This ring, 2,000 a year, sets the distance between the grooved stators and the vane stators of a turbomolecular pump, and lets venting air in below the blades. Measured from the top of the upper grooved stator, a plate 133 mm across and 9 mm thick in two loose halves, the first vane stator, also 133 mm across and in halves, must lie at 12.35 mm; the ring below the plate has a 133 mm spigot 1.5 mm high to centre on, and the next ring above has a 133.1 mm skirt that reaches 1.2 mm below the vane stator. The casing bore is 136 mm, blades 126 mm across spin from 8.55 mm upward and a 116 mm disc up to 3.9 mm, air arrives through a 0.8 mm orifice in the casing at 6.85 mm, at no fixed angle, and the stack is clamped with about 1 kN.

Everything but two holes is round, so the ring is turned from 6061.

Its body is 12.35 mm high with a 128 mm bore, 1 mm clear of the blade tips. A skirt, 133.1 mm inside, hangs 10.2 mm down. It closes round both halves of the plate and reaches 1.2 mm over the spigot below, so the stack centres itself as it is built. A 133 mm spigot on top does the same for the next ring.

For the air, a groove 4 mm wide and 1.45 mm deep runs round the outside at the orifice's height. Two opposite 3 mm holes lead from it to the space between disc and blades. The ring therefore fits at any angle. Each hole has 7 mm² against the orifice's 0.5 mm², so the orifice still sets the flow.

Behind the groove 2.5 mm of wall remains. The clamp loads it with 1,000 / 1,025 mm² = 1 MPa.

The model, in FreeCAD:

```python
"""Interstage spacer."""

import FreeCAD as App
import Part
from FreeCAD import Vector

HEIGHT = 195
EDGE = 0.4
BORE = 136
SLIP = 0.1
VENT_Z = -88.7
PLATE_Z = 64
PLATE_T = 9
REGEN_GAP = 0.25
DRAG_GAP = 0.4
DISC_T = 3.5
DISCS = 3
DRAG_T = 9
DRAG_PITCH, DRAG_Z = DISC_T + DRAG_T + 2 * DRAG_GAP, PLATE_Z + PLATE_T + REGEN_GAP
DRAG_STATOR_Z = [DRAG_Z + DISC_T + DRAG_GAP + k * DRAG_PITCH for k in range(DISCS - 1)]
ROTOR_Z = 108
BLADE_GAP = 0.8
LOW_ROW, MID_ROW, TOP_ROW = (84, 3, 26, 29, 18, 0.8, 4.6), (66, 5, 22, 40, 22, 1, 7), (56, 10, 14, 50, 28, 1.2, 7)
ROWS = [LOW_ROW] * 4 + [MID_ROW] * 2 + [TOP_ROW]
ROW_Z = [sum(a[1] + b[6] for a, b in zip(ROWS[:k], ROWS[1:])) for k in range(len(ROWS))]
STACK_D, STACK_BORE = BORE - SLIP, 128
NEST_D, NEST, NEST_GAP = 133, 1.5, 0.3  # each spacer's skirt gathers the stator halves and centres on the ring below
STATOR_Z = [ROTOR_Z + z + row[1] + BLADE_GAP for z, row in zip(ROW_Z, ROWS[:-1])]
INTERSTAGE_Z, VENT_GROOVE_D, VENT_GROOVE_W, VENT_HOLE_D = DRAG_STATOR_Z[-1] + DRAG_T, 133, 4, 3
VENT_LEVEL = HEIGHT + VENT_Z - INTERSTAGE_Z


def section(*points):
    """Half the section of a turned piece."""
    outline = []
    for k, (d, z, *size) in enumerate(points):
        corner = Vector(d / 2, 0, z)
        if size:
            # a chamfered corner gives a point on each of its two sides
            for near in (points[k - 1], points[(k + 1) % len(points)]):
                side = Vector(near[0] / 2, 0, near[1]) - corner
                outline.append(corner + side * (size[0] / side.Length))
        else:
            outline.append(corner)
    return Part.Face(Part.makePolygon(outline + outline[:1]))


def make_ring(bore, outside, height):
    return Part.makeCylinder(outside / 2, height).cut(Part.makeCylinder(bore / 2, height))


def stack_ring(height, stator, spigot_d=NEST_D, spigot=NEST):
    """A spacer, from the face that presses on the stator below."""
    skirt = NEST_GAP - NEST - stator
    half = section((STACK_BORE, 0), (NEST_D + SLIP, 0), (NEST_D + SLIP, skirt, 0.5), (STACK_D, skirt), (STACK_D, height - spigot, EDGE),
                   (spigot_d, height - spigot), (spigot_d, height), (STACK_BORE, height))
    return half.revolve(Vector(0, 0, 0), Vector(0, 0, 1), 360)


spacer = stack_ring(STATOR_Z[0] - INTERSTAGE_Z, DRAG_T)
groove = make_ring(VENT_GROOVE_D, BORE, VENT_GROOVE_W).translated(Vector(0, 0, VENT_LEVEL - VENT_GROOVE_W / 2))
vent = Part.makeCylinder(VENT_HOLE_D / 2, BORE, Vector(0, -BORE / 2, VENT_LEVEL), Vector(0, 1, 0))
spacer = spacer.cut(groove).cut(vent)

result = spacer
Part.show(result)
```
